- Sits between a robot shoulder's reducer and the next arm link, centres the one on the other, and holds a tube that shields the cables.
- Datum: joint axis; angles from the first screw, counter-clockwise seen from the reducer.
- Reducer output: flat face Ø142 with a Ø76 centring bore 3 mm deep, twelve M8 threads on Ø100 at 30° steps.
- Link: flat aluminium face with a Ø76 centring bore. Ten M8 screws of class 12.9 come through it into the reducer; the places at 0° and 180° stay free.
- The disc must stay on the reducer by itself while the link is off.
- Tube: steel, Ø30 outside, bonded in.
- A Ø6 dowel at 135° on the screws' Ø100 circle clocks reducer and link, which both have slots for it.
- Peak torque 1,150 N m, reversing.
- Sealed inside the joint; 300 a year.

Everything here is concentric, so the part is turned from C45 bar. Steel keeps its thickness under the screws' pressure, and their grip carries the torque. At about 27 kN each and a friction of 0.12, ten M8 screws hold 10 × 27,000 × 0.12 × 0.05 m = 1,620 N m, above the peak.

The flange is Ø126 × 8 mm. Short Ø76 pilots stand on both sides, 2.5 mm into the reducer and 4 mm into the link, so one part centres both. Together they give the Ø30 bore a length of 14.5 mm for the tube's bond.

At 0° and 180° the holes are countersunk. Two flat-head screws there hold the disc when the link is removed, and leave the link's face flush. The countersinks are about 4.5 mm deep, which 8 mm allows.

The dowel hole is reamed right through, midway between two screws. Blackening protects the disc without changing its fits.

CAD program (build123d, mm):

```python
"""Output disc, heavy. Lies between the reducer's output and the next link, pilots both, and carries the wire tube.

z points from the link into the reducer, whose output face is at z = -34."""

from dataclasses import dataclass
from math import acos, sin, tan
from build123d import *

class Sizes:
    """A set of named sizes."""

    def __init__(self, **sizes):
        self.__dict__.update(sizes)


SLIP = 0.04  # off the shaft, where it slips in or is bonded
LEAD = 0.5  # lead-in chamfer
CLEARANCE = {3: 3.4, 4: 4.5, 5: 5.5, 6: 6.6, 8: 9, 10: 11, 16: 17.5}
CAP_HEAD = {3: 5.5, 4: 7, 5: 8.5, 6: 10, 8: 13, 10: 16, 16: 24}  # ISO 4762
FLAT_HEAD = 2.24  # ISO 10642, times the thread
BOARD_T = 1.6
PILOT_L = 4
BEARING_W = 7
CAN_WALL = 9
PILLAR = 8
TRUNK = Sizes(core=5.5, control=4.4, pitch=14, hole=4.4)  # 10 mm2
WRIST_LOOM = Sizes(core=2.2, control=3.6, pitch=6, hole=2.15)  # 1.5 mm2
LARGE_STACK = Sizes(name="large", board=122, hole=40, pillar_r=44, ring=(26, 44), tab=(18, 30), loop=18, lands=[(TRUNK, 36), (WRIST_LOOM, 43.5)], control_r=51,
                    motor_r=49.5, motor_pitch=14, socket=7, terminal=4.3, feed=(50, 14), brake=(54, 222), ribbon=(55, 42))
SMALL_STACK = Sizes(name="small", board=82, hole=21, pillar_r=25, ring=(14, 25), tab=(8, 17), loop=12, lands=[(WRIST_LOOM, 24)], control_r=31,
                    motor_r=35, motor_pitch=3.5, socket=11, feed=(35, 6.5), brake=(35, 235), ribbon=(25, 30))


class Drive(Sizes):
    """One size of joint drive, with the places along its axis that follow from its parts. kit: the size whose rear bearing, brake, encoder rings and wire tube it takes."""

    def __init__(self, kit=None, recess_play=2, **sizes):
        super().__init__(**sizes)
        self.kit, self.in_wrist = kit or self.name, self.top is SMALL_STACK
        self.recess = self.flange + recess_play
        self.mate = self.out + self.disc_t
        self.stack_z = self.input_z + self.shaft_t + self.input_m + 0.5 + self.winding
        self.bearing_z = self.stack_z + self.stack + self.winding + 1.5
        self.hub_z = self.bearing_z + BEARING_W
        self.brake_z = self.bearing_z + CAN_WALL
        self.pillar_z = self.brake_z + self.brake_t
        self.reader_z = self.pillar_z + PILLAR
        self.ring_z = self.reader_z + BOARD_T + 1
        self.board_z = self.reader_z + BOARD_T + PILLAR
        self.plate_z = self.board_z + BOARD_T + PILLAR
        self.tube_z = (-self.mate - PILOT_L, self.board_z + BOARD_T)
        self.can_t = self.can_t or self.brake_z - self.depth


BIG_PARTS = dict(
    ratio=160, top=LARGE_STACK, count=16, m=5, screw=25, case_dowel=5, out_count=12, out_m=8, dowel=6, dowel_angle=135, disc_t=8, disc_screw=20, wall=12, out_screw=35,
    input_d=92, input_pcd=82, input_m=4, shaft_t=4, stator=115, air=87, rotor=72, winding=6.5,
    bearing=(50, 65), hub=48, flats=45, ring_seat=44, shaft_bore=34, tube=30, tube_stock=32, tube_bore=25, tube_race=37,
    brake=104, brake_t=18, brake_pcd=92, brake_m=4, brake_screw=25, encoder=60)
HEAVY = Drive(  # the gear bears 1534 N m; its peak here is what the board's 66 A give
    name="heavy", frame=50, rated=688, peak=1150, tilting=1200, **BIG_PARTS,
    body=168, depth=48, flange=190, flange_t=16, pcd=179, out=34, out_d=142, out_pcd=100, pilot=76, disc=126, bore=56, input_shaft=66, input_z=56,
    stack=50, motor="8.2 N m, 3200 rpm, 2.7 kW", lead=4.2, can=126, can_flange=156, can_t=6, can_pcd=144, can_m=5, can_screw=16, brake_torque=9)
DOWN = (Align.CENTER, Align.CENTER, Align.MAX)
HERE, FLIP = Location(), Rot(180, 0, 0)


def axis_of(at):
    return Plane(at).z_dir


def ring(pcd, count, start=0, z=0, skip=()):
    """Places on a bolt circle."""
    return [Rot(0, 0, start + 360 * k / count) * Pos(pcd / 2, 0, z) for k in range(count) if k not in skip]


def under(places):
    return [place * FLIP for place in places]


def corners(points):
    """A closed outline as (point, middle of the arc that leads to it, or None). A third number at a point rounds it, or, if negative, chamfers it."""
    run = []
    for k, point in enumerate(points):
        here, size = Vector(point[:2]), point[2] if len(point) > 2 else 0
        if not size:
            run.append((here, None))
            continue
        back, ahead = ((Vector(other[:2]) - here).normalized() for other in (points[k - 1], points[(k + 1) % len(points)]))
        half = acos(back.dot(ahead)) / 2
        leg = size / tan(half) if size > 0 else -size
        middle = here + (back + ahead).normalized() * (size / sin(half) - size) if size > 0 else None
        run += [(here + back * leg, None), (here + ahead * leg, middle)]
    return run


def outline(points):
    run = corners(points)
    with BuildSketch() as sketch:
        with BuildLine():
            for (start, _), (end, middle) in zip(run[-1:] + run, run):
                if middle is not None:
                    ThreePointArc(start, middle, end)
                elif (end - start).length > 1e-6:
                    Line(start, end)
        make_face()
    return sketch.sketch


def turned(profile, at=HERE, mode=Mode.ADD):
    """Revolves a profile of (radius, z) about the z axis of at."""
    revolve(at * Rot(90, 0, 0) * outline(profile), Axis(at.position, axis_of(at)), mode=mode)


@dataclass
class Holes:
    """Like holes, each going down from its place."""
    places: list
    d: float
    depth: float
    through: bool = True
    pitch: float = 0  # tapped
    reamed: bool = False
    counterbore: tuple = ()
    countersink: float = 0

    @property
    def drilled_depth(self):
        return self.depth + (0 if self.through else 4 * self.pitch)


def clear(places, m, depth, counterbore=0, countersunk=False):
    return Holes(places, CLEARANCE[m], depth, counterbore=(CAP_HEAD[m] + 1, counterbore) if counterbore else (), countersink=FLAT_HEAD * m * countersunk)


def reamed(places, d, depth, through=False):
    return Holes(places, d, depth, through, reamed=True)


def drill(groups):
    for holes in groups:
        with Locations(*holes.places):
            Cylinder(holes.d / 2, holes.depth, align=DOWN, mode=Mode.SUBTRACT)
            if holes.pitch and not holes.through:
                Cylinder((holes.d - holes.pitch) / 2, holes.drilled_depth, align=DOWN, mode=Mode.SUBTRACT)
            if holes.counterbore:
                Cylinder(holes.counterbore[0] / 2, holes.counterbore[1], align=DOWN, mode=Mode.SUBTRACT)
            if holes.countersink:
                with Locations((0, 0, 1)):
                    Cone(holes.d / 2, holes.countersink / 2 + 1, (holes.countersink - holes.d) / 2 + 1, align=DOWN, mode=Mode.SUBTRACT)


def output_screws(s, z=0):
    """The output's bolt circle, less the two places that hold the output disc on its own."""
    return ring(s.out_pcd, s.out_count, z=z, skip=(0, s.out_count // 2))


def output_dowel(s, z=0):
    return ring(s.out_pcd, 1, s.dowel_angle, z)


def output_disc_profile(s):
    pilot, inner = (s.pilot - SLIP) / 2, 2.5 - s.out
    return [(s.tube / 2, s.tube_z[0], -LEAD), (pilot, s.tube_z[0], -LEAD), (pilot, -s.mate), (s.disc / 2, -s.mate, -LEAD), (s.disc / 2, -s.out, -LEAD), (pilot, -s.out), (pilot, inner, -LEAD), (s.tube / 2, inner, -LEAD)]


def output_disc_holes(s):
    return [clear(under(output_screws(s, -s.mate)), s.out_m, s.disc_t), clear(under(ring(s.out_pcd, 2, z=0.1 - s.mate)), s.out_m, s.disc_t - 0.1, countersunk=True),
            reamed(under(output_dowel(s, -s.mate)), s.dowel, s.disc_t, through=True)]


s = HEAVY

with BuildPart() as disc:
    turned(output_disc_profile(s))
    drill(output_disc_holes(s))

result = disc.part
```
